To lock a drone's folding arm by hand, a captive ring draws the arm's knuckle against a fixed nose. Along the arm's axis from the pivot, the nose has an M35 × 1.5 thread from x = −5 to 5 with a wall behind it at −10; the knuckle is 32.8 mm in diameter with its rim at 21 and an O-ring standing 33.5 mm across at 18.5, a 28 mm sleeve runs on from it, and a lug on the sleeve at 39.5 stops the ring, which must then be clear of the nose. Folded down 90° about the pivot, which lies 10 mm below the nose's axis, the arm leaves 21.5 mm from its own axis to the body's edge and 20 mm to the wall, which ends 18.5 mm below the nose's axis. Hand tightening gives 900 N and a hard landing 1.6 kN, outdoors among dust; 1,500 are needed a year.

This is a union nut: thread at one end, inward lip at the other. I turn it from aluminium 6061-T6, with thread, bore and lip face cut in one chucking so that the pull is square. Anodising resists wear from dust.

It is 32 mm long. Screwed home it stops 2 mm short of the wall; slid out against the lug, its mouth clears the nose by 2.5 mm. The 39 mm outside leaves 2 mm to the body's edge when folded, but only 0.5 mm to the wall, whose lowest millimetre stands beside the collar's mouth. So the knurl for the hand must stay within 39 mm, and I cut it, since rolling would raise the outside. Tightening takes about 4 N m, or 205 N at the outside: a smooth collar in greasy fingers, with friction near 0.2, would have to be squeezed with 510 N from each side, beyond most hands. The knurl's 102 straight grooves are 0.5 mm deep and leave 1.25 mm of wall over the reliefs, where 1.6 kN, if evenly spread, gives about 11 MPa.

The thread is 8.2 mm long between two reliefs. The lip is 3 mm thick, with a 28.8 mm hole that passes the sleeve. It bears on the knuckle's rim over about 150 mm², so 1.6 kN, if evenly spread, gives under 11 MPa.

The 33 mm bore runs freely on the knuckle and squeezes the O-ring by 0.25 mm. It is long enough to drag on the ring for 11 mm, while the thread lets go after 9.7 mm, so the collar is damped on every turn.

CAD program (build123d, mm):

```python
"""Lock collar. A knurled union nut: it screws onto the nose, and its lip draws the knuckle against the nose. Its mouth lies at z = 0, which is x = -8 on the arm when locked, and z runs outward."""

from build123d import *

LEAD_IN = 0.4
THREAD_D = 35
THREAD_PITCH = 1.5
KNUCKLE_END = 21
COLLAR_D, COLLAR_L, COLLAR_MOUTH, COLLAR_CHAMFER = 39, 32, -8, 1  # thread and lip are greased, and it is tightened by hand to about 4 N m
COLLAR_BORE, LIP_D, COLLAR_THREAD, RELIEF_D, RELIEF_L, RING_LEAD = 33, 28.8, (3.3, 11.5), 35.5, 3, 1
KNURL_GROOVES, KNURL_DEPTH = 102, 0.5  # a straight knurl of 1.2 mm pitch, cut and not rolled, so that it stays within the outside
THREAD_CORE = round(THREAD_D - 1.0825 * THREAD_PITCH, 2)
COLLAR_LIP = COLLAR_MOUTH + COLLAR_L - KNUCKLE_END

outer, bore, thread_r, relief = COLLAR_D / 2, COLLAR_BORE / 2, THREAD_D / 2, RELIEF_D / 2
(start, end), lip = COLLAR_THREAD, COLLAR_L - COLLAR_LIP
with BuildPart() as collar:
    with BuildSketch(Plane.XZ):
        Polygon((relief + LEAD_IN, 0), (outer - LEAD_IN, 0), (outer, LEAD_IN), (outer, COLLAR_L - COLLAR_CHAMFER), (outer - COLLAR_CHAMFER, COLLAR_L),
                (LIP_D / 2, COLLAR_L), (LIP_D / 2, lip), (bore, lip), (bore, end + RELIEF_L + RING_LEAD), (THREAD_CORE / 2, end + RELIEF_L), (relief, end + RELIEF_L),
                (relief, end), (thread_r, end), (thread_r, start), (relief, start), (relief, LEAD_IN), align=None)
    revolve(axis=Axis.Z)
    with BuildSketch():  # the knurl: squares on edge cut its V-grooves
        with PolarLocations(outer, KNURL_GROOVES, start_angle=180 / KNURL_GROOVES):
            RegularPolygon(KNURL_DEPTH, 4)
    extrude(amount=COLLAR_L, mode=Mode.SUBTRACT)

result = collar.part
```
